Under the steel top plate of a machine's pedestal hangs a sliding bar that ends the column's rotation. Two of these parts, 60 mm apart, hold and guide it.
1. The bar is 25 mm thick and runs 21 mm below the plate. Its slot is 25 mm wide.
2. A washer of 40 mm diameter and 5 mm thickness, with a countersunk M8 x 20 screw, keeps the bar from dropping. The bar must stay free to slide.
3. In an emergency stop the bar pushes each part sideways with up to 16 kN, at the middle of its thickness.
4. The parts are fixed to the plate for good, and the bar must come off from below.
5. 120 a year.

A stepped pin does all of this, so I turn it from round S235 bar, which welds well to the plate. The collar is 40 mm in diameter and 21 mm high, and sets the bar's height. Below it, a 24 mm neck runs in the 25 mm slot.

The neck is 25.5 mm long for a 25 mm bar. The washer therefore tightens on the neck's end and leaves the bar half a millimetre of play. An M8 thread 18 mm deep takes the 15 mm of screw that pass the washer.

At the neck's root the stress is 16,000 x 12.75 / (π x 24³ / 32) = 150 MPa, and in the wider collar, at the plate, 86 MPa. Both stay under the 225 MPa at which S235 bar of 40 mm yields. The weld is a fillet all round the collar, with a throat of 3 mm. It bears 16,000 x 33.75 / (π x 20² x 3) = 143 MPa in bending and 42 MPa in shear, together 149 MPa, under the 208 MPa allowed for a fillet weld on S235. The neck's end has a 1 mm chamfer to lead the slot on.

The part in build123d (millimetres):

```python
"""Stop post. Welded under the pedestal's top; the sliding bar hangs on two. Drawn upside down: the welded face is at z = 0, and z points down from the plate."""

from build123d import *

PITCH = {4: 0.7, 5: 0.8, 6: 1, 8: 1.25, 10: 1.5, 12: 1.75, 16: 2, 20: 1.5, 25: 1.5}  # ISO 261: coarse to 16, fine above
UP = (0, 0, 1)
HIGH = (Align.CENTER, Align.CENTER, Align.MAX)
SLIDE = (60, 262, 25)
SLIDE_PLAY = 0.5
STOP_POST = (40, 21, 24)
STOP_POST_THREAD = 18


def pose(point, z=UP, x=None):
    return Plane(origin=point, x_dir=x, z_dir=z).location


def drill(points, diameter, depth, face=UP):
    """Holes from points on a face that looks the given way."""
    with Locations(*[pose(p, face) for p in points]):
        Cylinder(diameter / 2, depth, align=HIGH, mode=Mode.SUBTRACT)


def tap(points, size, depth, face=UP):
    """Blind tapped holes: the thread, and the tap drill three pitches deeper."""
    drill(points, size, depth, face)
    drill(points, round(size - PITCH[size] + 0.01, 1), depth + 3 * PITCH[size], face)


def turned(outline):
    """Revolves (radius, height) corners about z."""
    with BuildSketch(Plane.XZ) as half:
        Polygon(*outline, align=None)
    revolve(half.sketch, Axis.Z)


STOP_POST_L = STOP_POST[1] + SLIDE[2] + SLIDE_PLAY

collar, height, neck = STOP_POST[0] / 2, STOP_POST[1], STOP_POST[2] / 2
with BuildPart() as post:
    turned([(0, 0), (collar, 0), (collar, height), (neck, height), (neck, STOP_POST_L - 1), (neck - 1, STOP_POST_L), (0, STOP_POST_L)])
    tap([(0, 0, STOP_POST_L)], 8, STOP_POST_THREAD)

result = post.part
```
